A small motor's steel can, 30.5 mm outside with a 1.2 mm wall, would saturate between its two magnets, where 0.096 mWb passes each way round, and this part is to relieve it. The magnets lie 5.6 to 32.6 mm behind the mounting face; the can offers a 2.8 mm hole at 5.2 mm for locking, and its closing tabs, which must stay free, begin at 40.1 mm. Up to 34 mm of diameter is available in a dry but humid box, for 200,000 motors a year.

Over a length of 35.6 mm the can alone would carry 0.096 mWb at 2.2 T. Another 1 mm of steel brings that to 1.2 T, so I need a sleeve, not a thicker can.

A drawn or machined tube would be wasteful for a plain cylinder. I blank a strip of galvanised DX51D and wrap it round a mandrel to the can's diameter. The zinc is already on the strip. The seam stays open by 0.6 mm, which lets the ring spring over the can.

It runs from 2.6 to 38.2 mm behind the face: past both ends of the magnets, so the flux can spread, and 1.9 mm short of the tabs. Opposite the seam one dimple, 0.4 mm deep, is punched into the can's hole and stops the ring from sliding or turning. Its outer edges are rounded by 0.3 mm.

The model, in FreeCAD:

```python
"""Flux ring."""

from math import cos, degrees, radians
import FreeCAD as App
import Part
from FreeCAD import Vector

CAN_D = 30.5
RING_T, RING_Z, RING_L, RING_EDGE = 1, -38.2, 35.6, 0.3
RING_GAP = 0.6
DIMPLE_Z, DIMPLE_D, DIMPLE_H = -5.2, 2.6, 0.4  # opposite the seam
CAN_R = CAN_D / 2

ORIGIN, AXIS_Z = Vector(0, 0, 0), Vector(0, 0, 1)


def section(r0, r1, z0, z1, radius):
    """A closed outline in the XZ plane, with its two outer corners rounded."""
    d = radius * (1 - cos(radians(45)))
    a, b = Vector(r0, 0, z0), Vector(r1 - radius, 0, z0)
    c, e = Vector(r1, 0, z0 + radius), Vector(r1, 0, z1 - radius)
    f, g = Vector(r1 - radius, 0, z1), Vector(r0, 0, z1)
    edges = [
        Part.LineSegment(a, b).toShape(),
        Part.Arc(b, Vector(r1 - d, 0, z0 + d), c).toShape(),
        Part.LineSegment(c, e).toShape(),
        Part.Arc(e, Vector(r1 - d, 0, z1 - d), f).toShape(),
        Part.LineSegment(f, g).toShape(),
        Part.LineSegment(g, a).toShape(),
    ]
    return Part.Face(Part.Wire(edges))


def dimple_ball(radius, distance):
    """A sphere on the -X side, with its seam facing away from the ring."""
    sphere = Part.makeSphere(radius, Vector(distance, 0, DIMPLE_Z))
    return sphere.rotated(ORIGIN, AXIS_Z, 180)


staked = True

ball = ((DIMPLE_D / 2) ** 2 + DIMPLE_H**2) / (2 * DIMPLE_H)
bump = dimple_ball(ball, CAN_R - DIMPLE_H + ball).common(
    Part.makeCylinder(CAN_R + RING_T / 2, 4 * RING_L, Vector(0, 0, -2 * RING_L))
)

profile = section(CAN_R, CAN_R + RING_T, RING_Z, RING_Z + RING_L, RING_EDGE)
profile = profile.rotated(ORIGIN, AXIS_Z, degrees(RING_GAP / 2 / CAN_R))
ring = profile.revolve(ORIGIN, AXIS_Z, 360 - degrees(RING_GAP / CAN_R))
if staked:
    ring = ring.fuse(bump).removeSplitter()
    ring = ring.cut(dimple_ball(ball, CAN_R + RING_T - DIMPLE_H + ball)).removeSplitter()

result = ring
Part.show(result)
```
